Plate from which a small aircraft's parcel hangs. Datum: frame centre, x forward, y left, mm.
- Hung from three posts, M3 screws from below, at (19, 0) and (−55, ±25).
- A rubber pad on its underside, 42 long and 60 wide, is centred at (−25.5, 0). The parcel, up to 150 long and 280 wide, is drawn up against it.
- Three 16 mm straps hold the parcel: two fore and aft at y = ±19, one across at x = −25.5. They pass over this plate, just outside the pad.
- Parcel of 2.5 kg, its middle at x = −10. A hard landing makes that 330 N down.
- A battery slides in sideways close above, so nothing may stand up.
- Dry outdoor use; 300 a year.

With nothing allowed above it, the plate stays flat and gets its strength from the alloy. The front post takes 330 × 45 / 74 = 201 N through a tongue 14 mm wide. Where the tongue widens, about 13 mm from the post, 2 mm sheet sees some 245 MPa. That is beyond 5052 and about half of what 7075-T6 yields at, so 7075 it is, laser-cut, tumbled and anodised.

The tongue's inner corners are rounded to 5 mm. Behind them, the 18 mm between the front strap slots would see 370 MPa if it carried everything, still under 7075's 500. Behind the tongue the plate is 80 wide and 65 long, which covers the pad and both rear posts.

Six slots, 20 × 3, lie along the pad's edges: four for the straps fore and aft, two for the one across. They let a 16 mm strap through with 4 mm to spare. The post holes are 3.4.

The model, in build123d:

```python
"""Cargo plate. Two straps go round the parcel fore and aft, and one across."""

from build123d import *

M3_CUT = 3.4
SLOT_W = 3
PAD_L = 60
PAD_W = 42
STRAP_W = 16
POST_FRONT = 19
POST_REAR = -55
POST_Y = 25
POST_EAR = 6
CARGO_T, CARGO_HALF, CARGO_FRONT, CARGO_PAD_X, CARGO_STRAP_Y = 2, 40, 4, -25.5, 19


def both_sides(points):
    return [(x, side * y) for x, y in points for side in (1, -1)]


def rounded(corners):
    """A face through corners (x, y, radius)."""
    if sum(a[0] * b[1] - b[0] * a[1] for a, b in zip(corners, corners[1:] + corners[:1])) < 0:
        corners = corners[::-1]
    with BuildSketch() as sketch:
        Polygon(*[c[:2] for c in corners], align=None)
        for x, y, radius in corners:
            if radius:
                fillet(sketch.vertices().sort_by_distance((x, y, 0))[0], radius)
    return sketch.sketch


def symmetric(half):
    return rounded(half + [(x, -y, r) for x, y, r in half[::-1]])


POST_HOLES = [(POST_FRONT, 0), *both_sides([(POST_REAR, POST_Y)])]

slot = STRAP_W + SLOT_W + 1
with BuildPart() as plate:
    with BuildSketch():
        add(symmetric([(POST_FRONT + POST_EAR, POST_EAR + 1, 5), (CARGO_FRONT, POST_EAR + 1, 5), (CARGO_FRONT, CARGO_HALF, 8), (POST_REAR - POST_EAR, CARGO_HALF, 8)]))
        with Locations((CARGO_PAD_X, 0)):
            with GridLocations(PAD_W + SLOT_W, 2 * CARGO_STRAP_Y, 2, 2):
                SlotOverall(slot, SLOT_W, rotation=90, mode=Mode.SUBTRACT)
            with GridLocations(0, PAD_L + SLOT_W, 1, 2):
                SlotOverall(slot, SLOT_W, mode=Mode.SUBTRACT)
    extrude(amount=CARGO_T)
    with Locations(*POST_HOLES):
        Hole(M3_CUT / 2)

result = plate.part
```
